- A compression spring throws a switch's crank past dead centre. This rod keeps the spring straight and passes its force to the crank pin. Lengths are in mm from the pin's axis.
- Crank pin: 7.8 across, with 4.4 between its faces.
- Spring: 11.1 inside, 17.5 outside; 72.3 long at 130 N, 57.9 at 535 N at dead centre.
- Washer at the pin end: bore 10.5, outside 18, 1.6 thick. At the far end: bore 6.4, 3 thick.
- The far washer rocks on a fixed bracket's nose, 4 thick, through whose 4.6 high slot the rod slides. The nose's front is at 95.4 at either end of the throw and 81 at dead centre.
- The rod swings 17.6° to each side.
- Box wall: at 112, at dead centre.
- Before fitting, rod, spring and bracket must hold together at 130 N.
- Greased, indoors. 2,000 a year.

Only the end at the crank pin carries the spring's full force, and 535/(7.8 x 4) gives 17 MPa there. A flat strip is therefore enough: 4 mm S355 steel, laser-cut with its eye and shoulders, drilled and zinc plated.

The shoulders are 18 mm wide and stand at 18.5 mm, which sets the spring to its 72.3 mm. Beyond them the rod is 9.5 mm wide. Its diagonal of 10.3 mm passes the first washer and fills most of the spring's bore, so the coils can't buckle.

The tail is 4.8 mm wide, with a diagonal of 6.2 mm for the 6.4 mm washer. It begins at 76.5 mm, 1.5 mm before the washer's nearest position at dead centre.

A 2 mm hole at 100.4 mm lies just behind the bracket's nose. A nail through it holds the spring short for assembly; the tail there sees 130/((4.8 - 2) x 4) = 12 MPa. The rod ends at 110.4 mm, 1.6 mm short of the wall at dead centre.

The part in CadQuery (millimetres):

```python
"""Guide rod. A nail through the hole in its tail holds the spring short during assembly."""

import cadquery as cq
from math import cos, dist, radians, sin


def polar(r, angle, about=(0, 0)):
    return about[0] + r * cos(radians(angle)), about[1] + r * sin(radians(angle))


CRANK_T = 4
PIVOT_D = 8
ROTOR_Y = 79
SHAFT = (-52, ROTOR_Y)
SWING = 34
CRANK_R = 56
ANCHOR_AT = 145
ROCKER_T = 3
ANCHOR, CRANK_PIN = (SHAFT[0] + ANCHOR_AT, SHAFT[1]), polar(CRANK_R, SWING, SHAFT)
ROD_W, ROD_TAIL, ROD_SHOULDER, ROD_SEAT, KEEPER_D = 9.5, 4.8, 18.5, dist(CRANK_PIN, ANCHOR) - 2 * CRANK_T, 2
ROD_STROKE = dist(CRANK_PIN, ANCHOR) + CRANK_R - ANCHOR_AT


def bar(length, width):
    return cq.Workplane("XY").box(length, width, CRANK_T, centered=(False, True, True))


keeper = ROD_SEAT + CRANK_T + KEEPER_D / 2
rod = bar(ROD_SEAT - ROCKER_T - ROD_STROKE - 1.5, ROD_W).edges("|Z and >X").fillet(2)
tail = bar(keeper + 10, ROD_TAIL).edges("|Z and >X").fillet(2)

result = (
    cq.Workplane("XY")
    .circle(9)
    .extrude(CRANK_T / 2, both=True)
    .union(bar(ROD_SHOULDER, 18))
    .union(rod)
    .union(tail)
    .faces(">Z")
    .workplane(origin=(0, 0, 0))
    .hole(PIVOT_D)
    .pushPoints([(keeper, 0)])
    .hole(KEEPER_D)
)
```
